- Drives the forearm roll of an industrial robot from a servo motor whose shaft ends well short of the wheel.
- Datum: shoulder of the motor shaft, z outward, mm. Shaft 24 mm, ending at z 44, with an 8 × 7 key from z 5 to 40.
- Wheel: module 2, 65 teeth, 20°, axis 95 mm away, teeth from z 85 to 103.
- A fixed pin in the housing, on the motor's axis, carries a 6202 bearing (35 outside, 11 wide) from z 89 to 100. It may support the far end.
- The assembled motor enters through a 68 mm hole; the chamber ends at z 109.
- Peak torque 39 N m, reversing; up to 3,100 rpm; grease.
- Quantity: 300 a year.

A 95 mm centre distance at module 2 leaves 95 × 2 / 2 − 65 = 30 teeth, with tips at 64 mm. They pass the 68 mm hole.

The tooth force, 39 / 0.030 = 1,300 N, acts 50 mm beyond the end of the shaft. Left overhung, it would bend the 24 mm shaft and tilt the teeth. I make the pinion a long sleeve, 104 mm in all, and seat the 6202 inside it directly under the teeth. The load then goes into the fixed pin, and the motor shaft mainly has to turn.

The bore has three steps. The first 44 mm fit the shaft and carry the keyway. Next comes a 32 mm relief, just wide enough for the keyway broach to run out. The last 15 mm are ground for the bearing, which stops on the step. Between bearing and tooth roots 10 mm of metal remain, so the rim stays round.

Teeth 20 mm wide cover the wheel's 18. The hub is 46 mm across, and an M6 set screw on the key keeps the sleeve in place. Material is 16MnCr5, case-hardened for the teeth.

The part in FreeCAD (millimetres):

```python
"""Roll pinion."""

import FreeCAD as App
import Part
from FreeCAD import Vector
from math import acos, cos, degrees, pi, radians, sin, tan

LEAD_IN = 0.5
SNUG = 0.01
KEY = {24: (8, 7, 4)}  # DIN 6885: width, height, depth in the shaft
BACKLASH = 0.04  # off each tooth, so 0.08 a mesh; the flanks are ground after hardening, for which the shop has no step


def polar(r, angle, z=0):
    return Vector(r * cos(radians(angle)), r * sin(radians(angle)), z)


def turned(profile):
    """Revolves (diameter, z) corners about the z axis."""
    points = [Vector(0, d / 2, z) for d, z in profile]
    section = Part.Face(Part.makePolygon(points + points[:1]))
    return section.revolve(Vector(0, 0, 0), Vector(0, 0, 1), 360)


def keyway_top(d):
    return d / 2 + KEY[d][1] - KEY[d][2] + 0.3


def keyway(d, start, end):
    """The slot in a hub of that bore, toward +x."""
    width = KEY[d][0]
    return Part.makeBox(keyway_top(d), width, end - start, Vector(0, -width / 2, start))


def half_tooth(module, teeth, play, r):
    """Half the angle that a 20 degree involute tooth takes at that radius."""
    pitch, involute = module * teeth / 2, lambda a: tan(a) - a
    return (pi * module / 2 - play) / (2 * pitch) + involute(radians(20)) - involute(acos(min(pitch * cos(radians(20)) / r, 1)))


def flank(module, teeth, play):
    """Radius and half angle of a tooth at three heights."""
    pitch = module * teeth / 2
    low = max(pitch * cos(radians(20)), pitch - 1.25 * module)
    return [(r, half_tooth(module, teeth, play, r)) for r in (low + (pitch + module - low) * t for t in (0, 0.35, 1))]


def tooth_gaps(module, teeth, start, end):
    """All that the hob takes from the blank's rim; a tooth stands on +x."""
    side, root, edges = flank(module, teeth, BACKLASH), module * (teeth / 2 - 1.25), []
    foot = degrees(side[0][1])
    for k in range(teeth):
        middle = 360 * k / teeth
        following = middle + 360 / teeth - foot
        rising = [polar(r, middle - degrees(h), start) for r, h in side]
        falling = [polar(r, middle + degrees(h), start) for r, h in side[::-1]]
        tip = [rising[2], polar(side[2][0] + 0.3, middle, start), falling[0]]
        chain = [falling[2], polar(root, middle + foot, start), polar(root, following, start), polar(side[0][0], following, start)]
        edges.append(Part.Arc(*rising).toShape())
        edges += [Part.makeLine(a, b) for a, b in zip(tip, tip[1:])]
        edges.append(Part.Arc(*falling).toShape())
        edges += [Part.makeLine(a, b) for a, b in zip(chain, chain[1:])]
    toothed = Part.Face(Part.Wire(edges)).extrude(Vector(0, 0, end - start))
    return Part.makeCylinder(side[2][0] + 5, end - start, Vector(0, 0, start)).cut(toothed)


def tip_d(module, teeth):
    return module * (teeth + 2)


BEARINGS = {"6202": (15, 35, 11)}
MOTOR_SHAFT, MOTOR_OUT = 24, 50
MOTOR_PILOT = 4
SET_SCREW = 6
SPUR_MODULE, SPUR_CENTRES, SPUR_WIDTH = 2, 95, 18
WRIST_PLATE_X = (95, 112)
SHAFT_TEETH = 65
MESH_X = 186
PINION_X = WRIST_PLATE_X[0] + MOTOR_PILOT + 2
PINION_BEARING_X = MESH_X + 4

# Pushed on a motor's shaft up to the shoulder; start, and the seat of an outboard bearing, are measured from there.
teeth = SPUR_CENTRES - SHAFT_TEETH
start = MESH_X - 1 - PINION_X
end = start + SPUR_WIDTH + 2
bearing_z = PINION_BEARING_X - PINION_X
fitted = MOTOR_OUT - MOTOR_PILOT - 2
hub = 46
tip = tip_d(SPUR_MODULE, teeth)
relief = 2 * keyway_top(MOTOR_SHAFT) + 1.4
seat = BEARINGS["6202"][1] - SNUG
set_screw = min(start / 2 + 3, 24)

outside = [
    (hub - 2 * LEAD_IN, 0),
    (hub, LEAD_IN),
    (hub, start),
    (tip - 2 * LEAD_IN, start),
    (tip, start + LEAD_IN),
    (tip, end - LEAD_IN),
    (tip - 2 * LEAD_IN, end),
]
bore = [
    (MOTOR_SHAFT + 2 * LEAD_IN, 0),
    (MOTOR_SHAFT, LEAD_IN),
    (MOTOR_SHAFT, fitted - LEAD_IN),
    (MOTOR_SHAFT + 2 * LEAD_IN, fitted),
    (relief, fitted),
    (relief, bearing_z - LEAD_IN),
    (relief + 2 * LEAD_IN, bearing_z),
    (seat, bearing_z),
    (seat, end - LEAD_IN),
    (seat + 2 * LEAD_IN, end),
]

part = turned(outside + bore[::-1])
part = part.cut(tooth_gaps(SPUR_MODULE, teeth, start, end))
part = part.cut(keyway(MOTOR_SHAFT, 0, fitted))
set_screw_hole = Part.makeCylinder(SET_SCREW / 2, (hub - MOTOR_SHAFT) / 2 + 1, Vector(MOTOR_SHAFT / 2, 0, set_screw), Vector(1, 0, 0))
part = part.cut(set_screw_hole)

result = part.removeSplitter()
Part.show(result)
```
